- A trim plate round two rotary knobs on a radio transmitter. It should look finished and hide the gap under the knobs.
- Datum: the flat seat on the case, x from the centreline, v up the seat, z out of it.
- Seat: 54 mm wide at v -6, 68 mm from v 0 to 28, and 52 mm at v 34.
- Knob shafts at x ±17, v 24. Each has a 7 mm threaded bush that ends at z 3.2, with a nut 2 mm thick and 9 mm across flats. 
- Knobs: 13.4 mm in diameter, foot at z 1.6, turning freely. Each is hollow underneath, 10.9 mm wide up to z 3.6, and so covers its nut.
- Indoor and outdoor use, touched by fingers; 3,000 a year.

The bush leaves 3.2 mm above the seat and the nut needs 2, so the plate is 1.2 mm thick. The nuts clamp it through 7.2 mm holes, and it needs no other fastening.

It is moulded in ABS and painted silver. A stamped sheet could give the flat plate, but not the raised rings that the knobs need. Each ring is 14 mm inside, so the knob turns with 0.3 mm to spare, and it rises to z 2. That is 0.4 mm above the knob's foot, so the gap and the nut are out of sight.

The plate is 61 mm wide and stays inside the seat all round, with a bevelled upper edge. Below the knobs is a framed opening, and two raised chevrons lie between them. The back is flat and every raised shape tapers outward, so a plain two-part mould makes it.

The part in FreeCAD (millimetres):

```python
"""Knob bezel."""

import math
import FreeCAD as App
import Part
from FreeCAD import Vector

DRAFT = 1.0


def cos(degrees):
    return math.cos(math.radians(degrees))


def tan(degrees):
    return math.tan(math.radians(degrees))


def pairs(*places):
    return [(side * x, y) for x, y in places for side in (-1, 1)]


SLOPE_Y = 122
SLOPE = 12
KNOBS = pairs((17, 145.5))
KNOB_D = 13.4
BEZEL_HALF, BEZEL_T = [(23.5, 120, 1), (30.5, 126, 1), (30.5, 148.5, 1), (27, 153.5, 1)], 1.2
CHEVRONS = [(7, 148, 144.5), (8, 151.2, 149)]
BADGE_HALF = [(16.5, 126, 1), (19, 128, 1), (19, 132.3, 1), (16.5, 134.3, 1)]


def both_sides(half):
    """A whole outline from its right half."""
    return half + [(-x, y, r) for x, y, r in reversed(half)]


def outline(corners, inset=0.0, z=0.0):
    """The wire through the rounded corners, drawn in by inset, at height z."""
    if sum(a[0] * b[1] - b[0] * a[1] for a, b in zip(corners, corners[1:] + corners[:1])) < 0:
        corners = corners[::-1]
    points, ends, edges = [Vector(x, y, z) for x, y, _ in corners], [], []
    for k, (*_, r) in enumerate(corners):
        come = (points[k] - points[k - 1]).normalize()
        go = (points[(k + 1) % len(points)] - points[k]).normalize()
        turn = math.atan2(come.cross(go).z, come.dot(go))
        corner = points[k] + Vector(0, 0, 1).cross(come + go) * (inset / (1 + come.dot(go)))
        reach = r and max(r - inset * math.copysign(1, turn), 0.3 * r) * abs(math.tan(turn / 2))
        middle = corner + (go - come).normalize() * (reach * abs(math.tan(turn / 4)))
        ends.append((corner - come * reach, middle, corner + go * reach))
    for (start, middle, end), following in zip(ends, ends[1:] + ends[:1]):
        if (end - start).Length > 1e-6:
            edges.append(Part.Arc(start, middle, end).toShape())
        edges.append(Part.LineSegment(end, following[0]).toShape())
    return Part.Wire(edges)


def stepped(corners, *levels):
    """A solid through levels (z, inset) of one outline: drafted walls, bevels and steps."""
    return Part.makeLoft([outline(corners, inset, z) for z, inset in levels], True, True)


def drafted(corners, z0, z1, draft=DRAFT, inset=0.0):
    """A wall or pad that has its size at z0 and narrows toward z1."""
    return stepped(corners, (z0, inset), (z1, inset + abs(z1 - z0) * tan(draft)))


def turned(profile):
    """A profile of (radius, z), revolved about z."""
    points = [Vector(r, 0, z) for r, z in profile]
    face = Part.Face(Part.makePolygon(points + points[:1]))
    return face.revolve(Vector(0, 0, 0), Vector(0, 0, 1), 360)


def on_slope(corners):
    """Corners on the transmitter's face, as they lie in the plane of its sloping top."""
    return [(x, (y - SLOPE_Y) / cos(SLOPE), *rest) for x, y, *rest in corners]


badge = on_slope(both_sides(BADGE_HALF))
bezel = stepped(on_slope(both_sides(BEZEL_HALF)), (0, 0), (BEZEL_T / 2, 0.02), (BEZEL_T, 0.6))
bezel = bezel.fuse(stepped(badge, (0.5, -2.4), (BEZEL_T + 0.8, -1.2))).removeSplitter()
bezel = bezel.cut(stepped(badge, (0, 0), (BEZEL_T + 0.8, -0.3)))

collar = turned([(KNOB_D / 2 + 0.3, 0.5), (KNOB_D / 2 + 1.5, 0.5), (KNOB_D / 2 + 1.3, BEZEL_T + 0.8), (KNOB_D / 2 + 0.4, BEZEL_T + 0.8)])
for x, y in on_slope(KNOBS):
    bezel = bezel.fuse(collar.translated(Vector(x, y, 0)))
    bezel = bezel.cut(Part.makeCylinder(3.6, BEZEL_T, Vector(x, y, 0)))

for x, ends, apex in CHEVRONS:  # between the knobs
    bezel = bezel.fuse(drafted(on_slope([(x, ends - 0.6, 0), (x, ends + 0.6, 0), (0, apex + 0.6, 0), (-x, ends + 0.6, 0), (-x, ends - 0.6, 0), (0, apex - 0.6, 0)]),
                               BEZEL_T - 0.1, BEZEL_T + 0.4, 20))

result = bezel.removeSplitter()
Part.show(result)
```
